Copper wire in a motor's stator slots must be kept from the iron, at up to 700 V and class F temperature (155 °C). The slot is 123.9 mm long. Measured from the motor's axis it begins at radius 42, where it is 5.4 wide, and widens evenly to 9.2 at its floor at 56.5, with floor corners of 2 mm radius. A separate wedge closes the mouth. The wires are drawn in past this part's edges and bend away just beyond the ends of the iron. Afterwards everything is soaked in resin, which needs a film of 0.15 against the iron. There are 24 slots to a motor, so 120,000 pieces a year.

PPSU stays stiff well above 155 °C and can be drawn as a profile with the slot's own shape. The part is then only sawn to length, with nothing to fold or form at 120,000 a year.

It is a U that lines both flanks and the floor and stays open toward the bore for the wires. The wall is 0.5: ample for 700 V, and tough enough not to be cut by wires that are drawn past it, while most of the slot is left to copper. Outside it stands 0.15 off the iron for the resin, with its floor corners rounded to follow the slot.

The length is 129.9, so 3 mm stand out at each end. There the wires bend over plastic and not over the sharp edge of the last sheet, and the surface path from copper to iron is lengthened.

CAD program (CadQuery, mm):

```python
"""Slot liner."""

import math
import cadquery as cq

SHEET_T = 0.35
SHEETS = 354
STACK_L = SHEETS * SHEET_T
SLOTS = 24
TOOTH_W = 5.6
SLOT_NECK_R = 42
SLOT_FLOOR_R = 56.5
SLOT_CORNER = 2
LINER_T = 0.5
LINER_PROUD = 3
RESIN = 0.15  # film between the liner and the iron


def slope(angle):
    return math.tan(math.radians(angle))


SLOT_PITCH = 360 / SLOTS
SLOT_SHOULDER = SLOT_NECK_R + RESIN  # where liner and wedge begin


def slot_half(x, inset=0):
    """Half the width of a slot at x, between teeth of even width."""
    return x * slope(SLOT_PITCH / 2) - (TOOTH_W / 2 + inset) / math.cos(math.radians(SLOT_PITCH / 2))


def slot_room(start, inset=0):
    floor = SLOT_FLOOR_R - inset
    corners = [
        (start, -slot_half(start, inset)),
        (floor, -slot_half(floor, inset)),
        (floor, slot_half(floor, inset)),
        (start, slot_half(start, inset)),
    ]
    return (
        cq.Sketch()
        .polygon(corners + corners[:1])
        .vertices(">X")
        .fillet(SLOT_CORNER - inset)
        .reset()
    )


LINER_L = STACK_L + 2 * LINER_PROUD

room = cq.Workplane("XY").placeSketch(slot_room(SLOT_SHOULDER - 1, RESIN + LINER_T)).extrude(LINER_L)
liner = cq.Workplane("XY").placeSketch(slot_room(SLOT_SHOULDER, RESIN)).extrude(LINER_L).cut(room)

result = liner
```
